- Closes each end of a router's vertical slide, holds the lead screw's bearing and acts as the stroke's end stop. The upper one also carries the motor.
- Datum: the lead screw's axis.
- Slide rail: 20 x 60 mm, its centre line 18.2 mm ahead of the axis. Its end has three M5 threads at 20 mm pitch.
- Bearing: 688 (8 x 16 x 5 mm), put in from the rail's side. A collar pushes it outward with up to 170 N.
- Motor: NEMA 17, M3 screws on a 31 mm square turned 45 degrees, on 10 mm round spacers.
- Stop: a 6 mm carriage plate, its front face 8.3 mm behind the axis, meets this part.
- One design for both ends.
- 1,000 a year.

Most of this part is a flat outline with holes, so I laser-cut it from 5 mm 6061-T6. The motor's holes are then drilled and the bearing seat is bored, because a cut edge can't hold a press fit.

The seat is 15.99 mm across and 3 mm deep, in the face toward the rail. Thrust presses the bearing onto the 2 mm floor, which has a 13 mm opening.

Turned 45 degrees, the motor has screws at 21.9 mm left, right and behind. The fourth would run into the rail's middle screw, so I leave it out. A half width of 27 mm just covers the side spacers. The pointed rear carries the third and reaches over the carriage plate as the stop.

Bending is worst along the rail's screws, when the drive runs the slide against its stop. The carriage plate then pushes with 170 N, at most 18.2 + 8.3 + 6 = 32.5 mm behind these screws: 170 x 32.5 = 5,525 N mm on 37.5 x 5² / 6 = 156 mm³, or 35 MPa. 6061-T6 yields at about 240 MPa, so 5 mm is enough.

The model, in CadQuery:

```python
"""Z end plate. The bearing's recess is in the face that lies on the rail, z = END_T."""

import math
import cadquery as cq

CELL = 20
M3_CLEAR = 3.4
M5_CLEAR = 5.5
LEAD_IN = 0.3
B625 = (5, 8.5, 16, 5)  # bore, inner ring, outside, width
B688 = (8, 10.6, 16, 5)
SHIM = (5.3, 10, 1)
STACK = 2 * B625[3] + SHIM[2]
SPACER_L = 6
STAND_OFF = SPACER_L + SHIM[2] + STACK / 2  # plate to the middle of the wheel
GANTRY_Y = 281
PLATE_T = 6
BEAM_AT = (21, 90)  # middle of the doubled beam
BEAM_Y = GANTRY_Y + BEAM_AT[0]
BLOCK = (20, 84, 14)
FRONT_PLATE_Y = BEAM_Y - CELL / 2 - STAND_OFF - PLATE_T  # its front face
Z_RAIL_Y = FRONT_PLATE_Y - BLOCK[2] - STAND_OFF
SCREW_OFF = 8.3  # lead screw's axis, ahead of the front plate
SCREW_Y = FRONT_PLATE_Y - SCREW_OFF
END_T = 5
END_HALF_W, END_FRONT, END_SHOULDER, END_APEX = 27, -26, 4, 32
END_R = 4
END_RECESS = 3
END_SEAT = B688[2] - 0.01  # N7
END_OPENING = 13
N17_PITCH = 31
N17_SEATS = [(N17_PITCH / math.sqrt(2) * x, N17_PITCH / math.sqrt(2) * y) for x, y in ((-1, 0), (1, 0), (0, 1))]
END_SCREWS = [(k * CELL, Z_RAIL_Y - SCREW_Y) for k in (-1, 0, 1)]

outline = [
    (-END_HALF_W, END_FRONT),
    (END_HALF_W, END_FRONT),
    (END_HALF_W, END_SHOULDER),
    (0, END_APEX),
    (-END_HALF_W, END_SHOULDER),
]

plate = (
    cq.Workplane("XY")
    .polyline(outline)
    .close()
    .extrude(END_T)
    .edges("|Z")
    .fillet(END_R)
    .faces(">Z")
    .workplane(origin=(0, 0, 0))
    .cboreHole(END_OPENING, END_SEAT, END_RECESS)
)
plate = plate.faces(">Z").edges("%CIRCLE").edges(cq.selectors.RadiusNthSelector(-1)).chamfer(LEAD_IN)
plate = (
    plate.faces(">Z")
    .workplane(origin=(0, 0, 0))
    .pushPoints(END_SCREWS)
    .hole(M5_CLEAR)
    .pushPoints(N17_SEATS)
    .hole(M3_CLEAR)
)

result = plate
```
